Behind the control console of a freezer, the machine compartment rises to the height of the lid. It needs a top there, and walls toward the console and the lid.

Datum: chest's right face x = 0, chest's front y = 0, floor z = 0.

- Compartment walls: the right wall's top flange ends at x = 472, z = 927, and its inner face is at x = 494.8. The rear wall's inner face is at y = 804.8; beside this part its top edge is at z = 924.6 and its left edge at x = 2.4.
- A deck, 2 mm thick with its top at z = 825, ends at y = 386, where this part's front face stands.
- The lid's end moves past at x = -3.
- Two console hinges fasten to the front face with M3 studs at x = 46, 70, 426 and 450, z = 915.
- The 4 kg console folds back and rests on top.
- Spills are wiped off with detergent or ethanol.
- 400 a year.

The part closes three sides of a box whose other sides exist, so I cut one blank of 1.2 mm DC01 and fold down two edges: the front, toward the console, and the left, toward the lid. It is welded in and powder coated with its neighbours.

The top is an unbroken sheet with no screws, so it wipes clean and the console can lie on it. It ends at x = 472, edge to edge with the side wall's flange, and the two weld flush.

Both folded walls reach down to z = 813, 12 mm below the deck's top. The deck's edge thus meets a flat face, with room for a weld.

The left wall's outer face is at x = 0, which leaves the lid 3 mm. Four 3.4 mm holes take the hinge studs. They sit 12 mm below the top, clear of the fold, so the nuts bear on flat metal.

The front wall runs on to x = 0, past the end of its fold. If it stopped with the fold, the front left corner would gape by 1.8 mm, half as much again as the sheet's thickness, which is hard to weld without burning the edges away.

Three seams remain after folding, and stitch welds would let spills in: 1.3 mm at the front left corner, 1.2 mm along the rear wall and 1.3 mm under the right wall's flange. So before coating, each is welded shut over its whole length, with filler over a copper backing bar, and the outside is ground flush. The filler also closes the 2.5 mm notch at the top of the corner, where the two folds meet.

CAD program (CadQuery, mm):

```python
"""Hood. x runs from the chest's left face, so the brief's x = 0 is at 1530 here; y and z are as in the brief."""

import cadquery as cq

WIDTH, DEPTH, CHEST = 2026, 806, 1530
BOTTOM = 25  # the cabinet's ground clearance
RIM = BOTTOM + 800
TOP = RIM + 102
SHEET = 1.2
FLANGE = 24
BEND = 2 * SHEET  # outer radius of a fold
MIDDLE, HOOD_Y = (CHEST + WIDTH) / 2, 386
BUTT_X = (MIDDLE - 190, MIDDLE + 190)
BUTT_STUD = (12, -12)
BUTT_HOLES = [(x + s * BUTT_STUD[0], TOP + BUTT_STUD[1]) for x in BUTT_X for s in (-1, 1)]
CLEAR = {3: 3.4, 4: 4.5, 5: 5.5, 6: 6.6, 8: 9, 10: 11}


def strip(workplane, end, edge):
    """The section of a folded sheet: along the top from end to edge, then down to 12 below the deck's top."""
    return (
        workplane.moveTo(end, TOP)
        .lineTo(edge + BEND, TOP)
        .tangentArcPoint((edge, TOP - BEND), relative=False)
        .lineTo(edge, RIM - 12)
        .lineTo(edge + SHEET, RIM - 12)
        .lineTo(edge + SHEET, TOP - BEND)
        .tangentArcPoint((edge + BEND, TOP - SHEET), relative=False)
        .lineTo(end, TOP - SHEET)
        .close()
    )


gap = BEND + 0.1

top = strip(
    cq.Workplane("XZ", origin=(0, HOOD_Y + gap, 0)), WIDTH - FLANGE, CHEST
).extrude(-(DEPTH - SHEET - HOOD_Y - gap))

front = strip(
    cq.Workplane("YZ", origin=(CHEST + gap, 0, 0)), HOOD_Y + 20, HOOD_Y
).extrude(WIDTH - FLANGE - CHEST - gap)

# The front wall runs past its fold at both ends; the seams left there and at the rear are welded full before coating
web = cq.Workplane("XY", origin=(CHEST, HOOD_Y, RIM - 12)).box(
    WIDTH - SHEET - CHEST, SHEET, TOP - gap - (RIM - 12), centered=False
)

holes = (
    cq.Workplane("XZ", origin=(0, HOOD_Y, 0))
    .pushPoints(BUTT_HOLES)
    .circle(CLEAR[3] / 2)
    .extrude(-SHEET)
)

result = top.union(front).union(web).cut(holes)
```
